A cook hangs a pot over a wood fire from a chain, and changes its height by moving your part to another link. One goes with each product, 400 a year.

The chain is 5 mm wire with a 35 mm pitch; a link is 10 mm wide inside, and the next link takes up part of its length. Below hangs the pot's bail, up to 10 mm thick. The pot weighs 10 kg in use, and we prove the gear at 200 N with no lasting bend. It should hang straight under the chain.

The cook works it with gloves on, often with spare links dangling beside it. It gets smoke, heat, food and rain, and may not be painted or zinc plated.

Bending at the side of each hook settles the material. With bends of 25 mm radius, 6 mm wire sees 200 × 25 / 21.2 = 236 MPa, plus 7 MPa of direct pull. Soft 304 yields near 210 MPa and would open, so the hook is bent from hard-drawn 301, which needs no coating.

The wire passes a 10 mm link with room to spare. The 25 mm radius leaves 44 mm across inside the bend, ample for a 10 mm bail and for gloved handling. The shank leans 21 degrees, just enough to bring the two bends in line, one above the other, so the pot hangs straight.

Both ends run on 35 mm beyond the bend, which keeps link and bail from slipping off. A 2 mm chamfer narrows each end to 2 mm, so that the point finds its link easily.

CAD program (CadQuery, mm):

```python
"""S-hook."""

from math import cos, radians, sin, tan
import cadquery as cq

HOOK_D, HOOK_R, HOOK_TIP = 6, 25, 35  # the lower bend is like the upper one
HOOK_TIP_SLOPE, HOOK_SHANK_LEAN = 50, 21
HOOK_POINT = 2


def sind(angle):
    return sin(radians(angle))


def cosd(angle):
    return cos(radians(angle))


def tand(angle):
    return tan(radians(angle))


HOOK_SHANK = 2 * HOOK_R / tand(HOOK_SHANK_LEAN)

heading = (cosd(HOOK_TIP_SLOPE), sind(HOOK_TIP_SLOPE))
start = (-HOOK_R * heading[1], HOOK_R * (heading[0] - 1))
tip = (start[0] - HOOK_TIP * heading[0], start[1] - HOOK_TIP * heading[1])
lowest = -2 * HOOK_R - 2 * HOOK_R / sind(HOOK_SHANK_LEAN)


def hook_line():
    """Its origin is the crown of the upper bend."""
    return (
        cq.Workplane("XZ")
        .moveTo(*tip)
        .lineTo(*start)
        .threePointArc(
            (0, 0),
            (HOOK_R * cosd(HOOK_SHANK_LEAN), -HOOK_R * (1 + sind(HOOK_SHANK_LEAN))),
        )
        .polarLine(HOOK_SHANK, -90 - HOOK_SHANK_LEAN)
        .threePointArc((0, lowest), (-start[0], lowest - start[1]))
        .polarLine(HOOK_TIP, HOOK_TIP_SLOPE)
        .wire()
    )


end_plane = cq.Plane(
    origin=(tip[0], 0, tip[1]), xDir=(0, 1, 0), normal=(heading[0], 0, heading[1])
)
hook = cq.Workplane(end_plane).circle(HOOK_D / 2).sweep(hook_line())

result = hook.faces("%PLANE").edges().chamfer(HOOK_POINT)
```
